A ball head is screwed down by hand on the pan disc of a camera slider, and we need something between them so that the head grips and doesn't mark the disc.

The disc's flat top is 56 mm across. A boss in its middle, 30.6 mm across and 0.8 mm high, surrounds the 3/8-16 stud. Camera and head weigh up to 3 kg and may lean well to one side, so the seat must not feel soft once the head is tight. Heads have flat metal bases of various sizes.

It is handled outdoors in dry weather, from 0 to 40 °C, with some skin oil and dust. 1,500 a year.

Grip asks for rubber, while a firm seat asks that it be thin. I make the pad 1 mm thick, so it stands 0.2 mm above the 0.8 mm boss. Tightening by hand doesn't close that gap. Under a head that covers the whole ring, even rubber free to spread (60 Shore A, about 4 MPa) would need 4 × 0.2 × 1,451 mm² = 1,160 N. A 3 Nm twist gives only some 200 N, because the rubber's friction takes most of it. So the head stands on the rubber, not on the boss.

It is firm all the same, because glue below and friction above keep so thin a ring from spreading. Under a 40 mm base, 4.5 mm of the ring's width bears, and its modulus rises to about 4/3 × 4 × (1 + 0.57 × 2.25²) = 21 MPa. With 3 kg leaning 50 mm off the stud, or 1,470 Nmm, the head tilts by 1,470 × 1 / (21 × 80,300 mm⁴) = 0.0009 rad, which is 0.05°. A wider base tilts less. A much thicker pad would feel soft.

The ring's 31 mm bore drops over the boss with 0.2 mm of play a side, which also centres it for gluing. Its outside is 53 mm, 1.5 mm inside the edge of the disc's flat, so fingers don't catch and peel it.

NBR stands skin oil well. One thickness and two circles are a simple job for a steel-rule die, cut from sheet.

CAD program (CadQuery, mm):

```python
"""Disc pad."""

import cadquery as cq

PAD_D = 53
PAD_BORE = 31
PAD_T = 1

result = cq.Workplane("XY").circle(PAD_D / 2).circle(PAD_BORE / 2).extrude(PAD_T)
```
